Three gears sit one inside another in an oil-filled case behind a robot's elbow. This one is the outermost and drives a tube shaft. Its datum is the front face of its own bearing, and distances run rearward.

- Its bearing is 50 × 72 × 12 mm, from 0 to 12.
- A lip seal for a 45 mm shaft lies in front of it, from −9 to −1.
- The tube shaft enters from the front, with its shoulder at −10.5 and its tip at 13.5, and needs 0.5 mm of end play before the gear. It has 55 spline teeth, module 0.7, 25°.
- From behind, the gear houses the next gear's bearing, 47 mm outside, from 27 to 34, and that gear's seal, 42 mm outside, from 19 to 26.
- The pinion has 44 teeth of module 2, from 17 to 35, with its axis 140 mm away.
- Other pinions' screws begin at 38.
- Duty: 27 N m peak, 1,800 rpm.
- Quantity: 300 a year.

A 140 mm centre distance with module 2 gives 96 teeth and a tip diameter of 196 mm. At 1,800 rpm the pitch line runs at 18 m/s, though the tooth force is only 27 / 0.096 = 280 N. Speed and wear decide the material, so I take case-hardened 16MnCr5. It also gives the seal a hard track.

Hub, seats and rim are one turned piece, so both bearings and the teeth share one axis. A 45 mm nose carries the seal, a 50 mm seat the bearing, and a 56 mm shoulder stops its inner ring. The disc is 16 mm wide, 1 mm inside the pinion's face at each end. Its rear steps down inside from 47 to 42 mm and then to the spline.

The spline is broached and the teeth hobbed while soft. Each tooth is thinned by 0.06 mm to allow for distortion in hardening. Bearing seats, seal track and seal seat are ground afterwards.

The part in FreeCAD (millimetres):

```python
"""J4 gear."""

import math
import FreeCAD as App
import Part
from FreeCAD import Vector


class Gear:
    def __init__(self, module, teeth, z0, z1, backlash=0.02, angle=20):  # backlash: in modules, off each tooth
        self.module, self.teeth, self.z0, self.z1 = module, teeth, z0, z1
        self.backlash, self.angle = backlash, angle


TIGHT = 0.012  # a bearing has one ring pressed by this much, and the other slides by it unless it sits in aluminium; m6 dowels
Z = Vector(0, 0, 1)


def polar(r, degrees):
    return r * math.cos(math.radians(degrees)), r * math.sin(math.radians(degrees))


def spaced(count, start=0):
    return [start + 360 * k / count for k in range(count)]


def both(size):
    return -size, size


BEARINGS = {"6804": (20, 32, 7), "6902": (15, 28, 7), "6005": (25, 47, 12), "6807": (35, 47, 7), "6008": (40, 68, 15), "6910": (50, 72, 12)}  # ISO 15
HUB_SEALS, HUB_NOSE, SEAL_GAP = dict(J4=(45, 65, 8), J5=(32, 42, 7), J6=(18, 30, 7)), 10, 1  # DIN 3760; each runs on the nose of its gear, before the bearing
SPLINE_MODULE = 0.7
SPLINE_ANGLE = 25
HARD_BACKLASH = 0.03  # teeth that are hardened after hobbing
J4_GEAR = Gear(2, 96, 18, 34, HARD_BACKLASH)
J4_SHAFT = (42, 33, 55)


def spin(profile):
    """A profile of (radius, height), revolved about Z."""
    points = [Vector(r, 0, z) for r, z in profile]
    return Part.Face(Part.makePolygon(points + points[:1])).revolve(Vector(0, 0, 0), Z, 360)


def stepped(z0, outer, inner, edge=0.5):
    """The profile of a turned piece from z0: steps of (diameter, up to z) outside and inside, with every free edge chamfered."""
    def chain(steps, out):
        points, z = [], z0
        for k, (d, end) in enumerate(steps):
            for at, way, other in ((z, 1, k - 1), (end, -1, k + 1)):
                free = not 0 <= other < len(steps) or out * (d - steps[other][0]) > 3 * edge
                points += [(d / 2 - out * edge, at), (d / 2, at + way * edge)][::way] if free else [(d / 2, at)]
            z = end
        return points
    return chain(outer, 1) + chain(inner, -1)[::-1]


def half_tooth(gear, r):
    """Half the angle, in degrees, of an involute tooth at radius r."""
    pitch_r = gear.module * gear.teeth / 2

    def involute(radius):
        a = math.acos(min(1, pitch_r * math.cos(math.radians(gear.angle)) / radius))
        return math.tan(a) - a

    return math.degrees(gear.module * (math.pi / 2 - gear.backlash) / (2 * pitch_r) + involute(pitch_r) - involute(r))


def tip_d(gear):
    return gear.module * (gear.teeth + 2)


def flanks(gear, root, tip):
    """Three points on each flank, in turn round the wheel, with a tooth on +x."""
    radii = root, gear.module * gear.teeth / 2, tip
    return [[Vector(*polar(r, a + side * half_tooth(gear, r)), gear.z0) for r in radii[::-side]] for a in spaced(gear.teeth) for side in both(1)]


def toothed(gear, root, tip):
    """A solid wheel with the teeth of the gear, from root to tip."""
    sides = flanks(gear, root, tip)
    edges = []
    for side, following in zip(sides, [*sides[1:], sides[0]]):
        edges.append(Part.Arc(*side).toShape())
        edges.append(Part.LineSegment(side[2], following[0]).toShape())
    return Part.Face(Part.Wire(edges)).extrude(Z * (gear.z1 - gear.z0))


def hob(gear):
    """The tooth spaces of a spur gear or a spline."""
    root, tip = gear.module * (gear.teeth / 2 - 1.25), tip_d(gear) / 2 + 0.1
    ring = Part.makeCylinder(tip + 2, gear.z1 - gear.z0, Vector(0, 0, gear.z0))
    return ring.cut(toothed(gear, root, tip))


def spline_bore(teeth):
    return SPLINE_MODULE * (teeth - 1.5)


def broach(teeth, z0, z1):
    gear = Gear(SPLINE_MODULE, teeth, z0, z1, 0, SPLINE_ANGLE)
    return toothed(gear, spline_bore(teeth) / 2 - 0.1, SPLINE_MODULE * (teeth / 2 + 1.25))


def nested_bore(gear, teeth, axis, size):
    """The steps inside a gear: its spline, then the seal and the bearing of the next gear."""
    (_, seal, seal_w), (_, ring, ring_w) = HUB_SEALS[axis], BEARINGS[size]
    return [(spline_bore(teeth), gear.z1 - ring_w - SEAL_GAP - seal_w), (seal, gear.z1 - ring_w), (ring + TIGHT, gear.z1)]


J4_GEAR_PROFILE = stepped(-HUB_NOSE, [(HUB_SEALS["J4"][0], 0), (50 + TIGHT, 12), (56, J4_GEAR.z0), (tip_d(J4_GEAR), J4_GEAR.z1)], nested_bore(J4_GEAR, J4_SHAFT[2], "J5", "6807"))
gear = J4_GEAR
teeth = J4_SHAFT[2]

# the seam of the turned faces lies in a tooth space, both outside and in the bore
wheel = spin(J4_GEAR_PROFILE).rotated(Vector(0, 0, 0), Z, 1.5 * 360 / gear.teeth)
wheel = wheel.cut(broach(teeth, -HUB_NOSE, gear.z1))
wheel = wheel.cut(hob(gear))

result = wheel
Part.show(result)
```
